- The outer skin at each end of a parcel cabinet; both ends use the same piece, turned round.
- Datum: the cabinet's middle; x across, to the right as seen from outside the panel, y outward, z from the floor.
- Roof: ends at y 244.5, 460 wide, top at z 1,160, its long edges rounded 20. The panel must continue it.
- Doors, and the sill below them, fill z 428 to 1,140, up to y 272. The sill, from z 429, goes on last and locks the panel down. The back's outer face ends at y 271 and starts at z 439.5, which leaves room to lift the panel 10.
- Inner wall: outer face at y 275.5, with keyholes at x ±150, z 545, 820 and 1,085. Buttons on the panel enter 10 above and slide down; each has a 1 mm foot and a 3.9 tapping screw.
- Leg tubes, 25 thick, pass outward at x -178 and -86, z 430; at one end of the cabinet they already bend down there, and their axis is at about z 416 where they pass the panel. The cabinet is lowered over them.
- One hinge rod, at x 223 at one end of the cabinet and at x -223 at the other, y 265, ends at z 1,139.8 and must not climb.
- The bay behind needs air at about z 500.
- Stay within y 310.
- 2,000 a year.

This is a deep, rounded cap with holes and bosses, needed twice per cabinet, so one ABS mould makes both ends. The wall is 3.5 mm for knocks from trolleys, with 0.6° of draft.

The panel is 50 deep and ends at y 295. It starts at 245, half a millimetre from the roof, and takes over its 20 mm edges; the top outer edge is rounded to 45. The sides are cut away to y 274 for doors and back.

Six bosses, 15 long, reach in to the buttons, so no screw shows outside or has to be driven from inside the cabinet.

The two tube slots are 31 wide and open at the foot. That leaves at least 3 mm round each tube and lets the cabinet come down over them. Two small ledges serve the two ends: at each, one of them lies 0.7 above the hinge rod and keeps it in. With the sill off, lifting the panel off frees it.

Thirty slots of 30 x 5 around z 505 let the bay breathe.

The part in build123d (millimetres):

```python
"""End panel, drawn at the cabinet's front end: outward is -y here."""

import math
from build123d import *

PIN_DRAFT = 0.6
BOSS_D, PILOT_D = 7.8, 3.25  # for 3.9 tapping screws
LOCKER_W = 460
LOCKER_L = 590
LOCKER_Z = 400
LOCKER_TOP = 1160
ROOF_R, EDGE_R, PANEL_DEPTH, PANEL_WALL = 45, 20, 50, 3.5
OPENING_Y = 274
SILL_Z = 428
ROW_GAP = 4
LEVELS = [497, 743, 948, 1138]  # the middle of each shelf, and of the gap between two doors
HINGE_X = 223
HINGE_Y = 265
ROD_HEAD_H = 1
VENT_Z, VENT_PITCH, VENT_W, VENT_H, VENTS = 505, 35, 30, 20, 10
TUBE_D = 25
LEG_X = -178
ARM_X = -86
TUBE_Z = 430
SHEET = 1.5
PANEL_SCREWS = [(x, z) for x in (-150, 150) for z in (545, 820, 1085)]
SPOOL_FOOT = 1


def facing_front(y):
    """A sketch plane at y that is read as (x, z); its normal is -y."""
    return Plane.XZ.offset(-y)


def rods(plane, points, d, length, taper=0):
    """Bosses or holes that stand on a plane."""
    return [Solid.make_cone(d / 2, d / 2 - length * math.tan(math.radians(taper)), length, at) if taper else Solid.make_cylinder(d / 2, length, at)
            for at in (Plane(plane.from_local_coords((*p, 0)), z_dir=plane.z_dir) for p in points)]


def panel_body(wall=0.0):
    """The front end of the locker, running on below its bottom edge; with wall, the room inside."""
    rim = PANEL_DEPTH - LOCKER_L / 2
    with BuildPart() as part:
        with BuildSketch(facing_front(rim + wall)):
            with Locations((0, LOCKER_TOP - wall)):
                Rectangle(LOCKER_W - 2 * wall, LOCKER_TOP - LOCKER_Z + 60, align=(Align.CENTER, Align.MAX))
        extrude(amount=PANEL_DEPTH, taper=0.6)
        fillet(part.faces().sort_by(Axis.Y)[0].edges().sort_by(Axis.Z)[-1], ROOF_R - wall)
        sides = [e for f in part.faces().sort_by(Axis.X)[::len(part.faces()) - 1] for e in f.edges()]
        fillet([e for e in sides if e.center().Y < rim - 1 and e.center().Z > LOCKER_Z], EDGE_R - wall)
    return part.part


def panel_trim(reach=LOCKER_W / 2 + 2):
    """What is taken from the end panel's sides and foot: the opening for doors and back, and all below the bottom edge."""
    rim, top = PANEL_DEPTH - LOCKER_L / 2, LEVELS[-1] + ROW_GAP / 2
    with BuildPart() as part:
        with BuildSketch(Plane.YZ) as cut:
            with BuildLine():
                Polyline((rim + 20, top + 0.6), (-OPENING_Y, top), (-OPENING_Y, SILL_Z), (rim - 0.5, SILL_Z - 0.4), (rim - 0.5, LOCKER_Z + 0.6), (-LOCKER_L / 2 - 2, LOCKER_Z),
                         (-LOCKER_L / 2 - 2, LOCKER_Z - 90), (rim + 20, LOCKER_Z - 90), close=True)
            make_face()
            fillet(cut.vertices().sort_by_distance((-OPENING_Y, top))[0], 3)
            fillet(cut.vertices().sort_by_distance((rim, LOCKER_Z))[0], 20)
        extrude(amount=reach, both=True)
    return part.part


WALL_Y, CEILING = OPENING_Y + SHEET, LEVELS[-1] + SHEET / 2

inner = facing_front(PANEL_WALL - LOCKER_L / 2)
with BuildPart() as part:
    add(panel_body())
    add(panel_body(PANEL_WALL), mode=Mode.SUBTRACT)
    add(panel_trim(), mode=Mode.SUBTRACT)
    with BuildSketch(facing_front(5 - HINGE_Y)) as ledges:  # they keep the hinge rods down
        with Locations(*[(s * (HINGE_X + 2), CEILING + ROD_HEAD_H + 0.7) for s in (-1, 1)]):
            Rectangle(12, 1.6, align=(Align.CENTER, Align.MIN))
    add(extrude(ledges.sketch, amount=35, taper=-PIN_DRAFT, mode=Mode.PRIVATE) & panel_body(PANEL_WALL / 2))
    seat, reach = facing_front(-WALL_Y - SPOOL_FOOT), LOCKER_L / 2 - PANEL_WALL - WALL_Y - SPOOL_FOOT
    add(rods(seat, PANEL_SCREWS, BOSS_D, reach, -PIN_DRAFT))
    add(rods(seat, PANEL_SCREWS, PILOT_D, reach, PIN_DRAFT), mode=Mode.SUBTRACT)
    with BuildSketch(inner.offset(-0.2)):
        with Locations((0, VENT_Z)), GridLocations(VENT_PITCH, 0, VENTS, 1), GridLocations(0, VENT_H / 3 + 0.5, 1, 3):
            Rectangle(VENT_W, 5)
        with Locations((LEG_X, TUBE_Z - 30), (ARM_X, TUBE_Z - 30)):
            SlotCenterToCenter(60, TUBE_D + 6, rotation=90)
    extrude(amount=PANEL_WALL + 0.4, taper=-2, mode=Mode.SUBTRACT)

result = part.part
```
